- Keeps a toothed belt from running off the side of its pulley. One is needed on each side.
- Pulley: steel, with tooth tips at 90.3 mm diameter and roots at 84.6.
- Beside the teeth: a turned seat of 82.09 mm diameter, at least 5 mm long. The last 2 mm of it must stay free for a rolling tool.
- Datum: the end face of the teeth, against which the part lies.
- Belt: 40 mm wide between faces 41 mm apart. Its back stands a little over 2 mm above the tooth tips.
- Side load from the belt: 588 N at most.
- Speed: up to 3,000 rpm.
- 8,000 a year for 4,000 pulleys.

A belt that wanders should meet a slope and slide back, not catch on an edge. The face toward the belt is therefore flat only up to 88 mm diameter, below the tooth tips. From there it leans away by 1.6 mm over 5 mm, about 18°. The rim of 98 mm stands 3.85 mm above the tips, higher than the belt's back.

The ring is 3 mm thick, which leaves the 2 mm of seat that the rolling tool needs, and 1.4 mm thick at the rim. It is turned from S355 tube, since bore, slope and rim then come from one clamping.

The bore is 82 mm, so it presses onto the seat with 0.09 mm. That stretches it by 0.11 %, or about 230 MPa, inside the 355 that this steel yields at. A 0.6 mm chamfer on the belt's side leads it on and clears the corner at the teeth.

CAD program (OpenSCAD, mm):

```openscad
// Pulley flange. The belt's side is at z = 0, and slopes away toward the rim.

$fn = 192;

lead = 0.6;  // lead-in chamfer of seats and spigots
cheek_od = 98;
cheek_seat = 82;
cheek_t = 3;
cheek_rim = 1.4;
cheek_flat = 88;

bore = cheek_seat / 2;
rim = cheek_od / 2;

// Half the section of a round piece, as (radius, z) corners.
rotate_extrude()
    polygon([
        [bore + lead, 0],
        [cheek_flat / 2, 0],
        [rim, cheek_t - cheek_rim],
        [rim, cheek_t],
        [bore, cheek_t],
        [bore, lead]
    ]);
```
